- Links the piston of a robot's balancing cylinder to an eye on the moving arm. It only ever pulls.
- Datum: the cylinder's fixed pin. The moving pin is 878 to 1,278 mm away.
- Eye: its foot is 85 mm short of the moving pin; joined by an M20 stud that reaches 35 mm into this part.
- Piston: 45 mm long, with a 50 mm socket 12 mm deep, and held by an M20 screw on the axis that reaches 33 mm into this part. The joint must be oil-tight. The piston may move between 126 and 594 mm.
- Guide and seals: a 50 mm bush, 25 long, a lip seal and a wiper.
- Pull: 40 kN in fast strokes, 46 kN at 150 bar.
- Oil inside; oil mist and dust outside; three shifts.
- 400 a year.

The pins and the piston's room fix the length within a narrow window. At the shortest distance it may be at most 878 − 85 − 33 − 126 = 634 mm; at the longest, at least 1,278 − 85 + 12 − 594 = 611 mm. I take 620 mm, which leaves 14 mm and about 9 mm at the piston's ends.

Bright C45 bar is cut to length, grooved and tapped, then ground, hard chromed and polished to 49.92 mm over the chrome. Chrome resists the dust that gets under the wiper and spares the seal.

Both ends have an M20 thread, 38 mm deep. These joints govern: 46,000 / 245 = 188 MPa in the stud. The bar itself is far stronger, and as it only pulls, it cannot buckle.

An O-ring groove, 4 mm wide, starts 5 mm from the piston's end. It lies inside the 12 mm socket and stops oil from creeping past the screw. Chamfers of 2 mm let the seals slide on unharmed.

The model, in FreeCAD:

```python
"""Balancer rod. z = 0 is its end in the piston, 173 to 573 mm from the fixed pin, and z runs toward the eye."""

import FreeCAD as App
import Part
from FreeCAD import Vector

PITCH = {3: 0.5, 4: 0.7, 5: 0.8, 6: 1, 8: 1.25, 10: 1.5, 12: 1.75, 16: 2, 20: 2.5}
TAP_DRILL = {3: 2.5, 4: 3.3, 5: 4.2, 6: 5, 8: 6.8, 10: 8.5, 12: 10.2, 16: 14, 20: 17.5}

CONE = 0.18  # the height of a drill's point, in diameters


def revolved(profile):
    """Revolves points (diameter, z) about z."""
    points = [Vector(d / 2, 0, z) for d, z in profile]
    face = Part.Face(Part.makePolygon(points + points[:1]))
    return face.revolve(Vector(0, 0, 0), Vector(0, 0, 1), 360)


def tapped(size, depth):
    """A tapped blind hole, down from z = 0, with its thread to depth."""
    drill = TAP_DRILL[size]
    drilled = depth + 2 * PITCH[size]
    return revolved([
        (0, -drilled - CONE * drill),
        (drill, -drilled),
        (drill, -depth),
        (size, -depth),
        (size, 0),
        (0, 0),
    ])


O_RING_SLOT = 4
O_RING_DEPTH = 2.3

ROD_D = 50
ROD_LENGTH = 620
EYE_THREAD = 20

d = ROD_D - 0.08
chamfer = 2
root = ROD_D - 2 * O_RING_DEPTH
rod = revolved([
    (0, 0),
    (d - 2 * chamfer, 0),
    (d, chamfer),
    (d, 5),
    (root, 5),
    (root, 5 + O_RING_SLOT),
    (d, 5 + O_RING_SLOT),
    (d, ROD_LENGTH - chamfer),
    (d - 2 * chamfer, ROD_LENGTH),
    (0, ROD_LENGTH),
])

piston_hole = tapped(20, 38).rotated(Vector(0, 0, 0), Vector(1, 0, 0), 180)
eye_hole = tapped(EYE_THREAD, 38).translated(Vector(0, 0, ROD_LENGTH))

result = rod.cut(piston_hole).cut(eye_hole)
Part.show(result)
```
